Pushed by one spring, this part spreads the three arms of a cylinder hone together. All distances run rearward from the plane of the arms' pivots, which lie 13 mm from the axis. With an arm parallel to the axis, its two tail tips stand 11.75 mm back, 1.1 mm inboard of the pivot and 4.3 mm either side of its middle. The arms swing from 3 degrees inward to 33 degrees outward, where a point on the tail 9.8 mm back and 3.1 mm inboard must land on this part.

It slides on an 8 mm spindle, free from 7 mm ahead of the plane to 30 mm behind it. The hub ends 3 mm behind the plane and has a 23 mm pocket. The spring, 23 mm outside and 17.4 mm inside, seats 17.5 mm back and pushes with up to 320 N. Grease, oil and grit are present. 20,000 are needed yearly.

The tails push off centre whenever one stone meets more wall than the others, so the first concern is cocking. I give the bore 24.5 mm of length, three times the spindle's diameter, by adding a sleeve that reaches 6.5 mm ahead of the face and enters the hub's pocket as the arms open. Its 10.2 mm outside is also where the tails land at full opening.

The hollow is 28 mm wide at its mouth and slopes 40 degrees off square. The tips slide down it toward the spindle as the cone advances, and about 7.6 mm of travel covers the whole swing.

Behind, a ring groove 3.5 mm deep, between 16.8 and 24.5 mm in diameter, centres the spring inside and out. The outline has no undercut, so it can be cold formed from C10C. The 8.2 mm bore is drilled, and the part is case hardened against the sliding tips and zinc plated.

CAD program (FreeCAD, mm):

```python
"""Cone. Z runs rearward from its face, which stands 10.5 mm behind the pivots' plane when the arms are parallel to the axis."""

from math import radians, sin, tan
import FreeCAD as App
import Part
from FreeCAD import Vector

EDGE = 0.5  # broken edges
CONE_D = 35
CONE_RIM = 6
CONE_BLEND = 3
BELL_L, BELL_D, NECK_D, CONE_L = 10.5, 27, 12.5, 18
SEAT_L, SPIGOT_D = 7, 16.8  # the spring stands in a ring groove
MOUTH_D, HOLLOW_ANGLE = 28, 40  # the slope of the hollow, from the face
CONE_BORE, SLEEVE_D, SLEEVE_L = 8.2, 10.2, 6.5  # a sleeve ahead of the face keeps the cone from cocking and stops the tails
RECESS_D = 24.5


def slope(length, angle):
    return length * tan(radians(angle))


drilled = True

floor = slope((MOUTH_D - SLEEVE_D) / 2, HOLLOW_ANGLE)
# radius, height and corner fillet
outline = [
    (0, -SLEEVE_L, 0), (SLEEVE_D / 2, -SLEEVE_L, 0), (SLEEVE_D / 2, floor, EDGE), (MOUTH_D / 2, 0, 0), (CONE_D / 2, 0, EDGE),
    (CONE_D / 2, CONE_RIM, CONE_BLEND), (BELL_D / 2, BELL_L, 0), (RECESS_D / 2, BELL_L, 0), (RECESS_D / 2, SEAT_L, EDGE), (SPIGOT_D / 2, SEAT_L, EDGE),
    (SPIGOT_D / 2, BELL_L, 0), (NECK_D / 2, BELL_L + 2 * EDGE, EDGE), (NECK_D / 2, CONE_L, 0), (0, CONE_L, 0),
]
points = [Vector(x, 0, z) for x, z, fillet in outline]

edges = []
last = points[0]
for i in range(1, len(points) - 1):
    corner, fillet = points[i], outline[i][2]
    if fillet:
        back = (points[i - 1] - corner).normalize()
        ahead = (points[i + 1] - corner).normalize()
        half = back.getAngle(ahead) / 2
        start = corner + back * (fillet / tan(half))
        middle = corner + (back + ahead).normalize() * (fillet / sin(half) - fillet)
        end = corner + ahead * (fillet / tan(half))
        edges.append(Part.LineSegment(last, start).toShape())
        edges.append(Part.Arc(start, middle, end).toShape())
        last = end
    else:
        edges.append(Part.LineSegment(last, corner).toShape())
        last = corner
edges.append(Part.LineSegment(last, points[-1]).toShape())
edges.append(Part.LineSegment(points[-1], points[0]).toShape())
section = Part.Face(Part.Wire(edges))

cone = section.revolve(Vector(0, 0, 0), Vector(0, 0, 1), 360)
if drilled:
    cone = cone.cut(Part.makeCylinder(CONE_BORE / 2, SLEEVE_L + CONE_L, Vector(0, 0, -SLEEVE_L)))
    cone = cone.cut(Part.makeCone(CONE_BORE / 2, CONE_BORE / 2 + EDGE, EDGE, Vector(0, 0, CONE_L - EDGE)))

result = cone
Part.show(result)
```
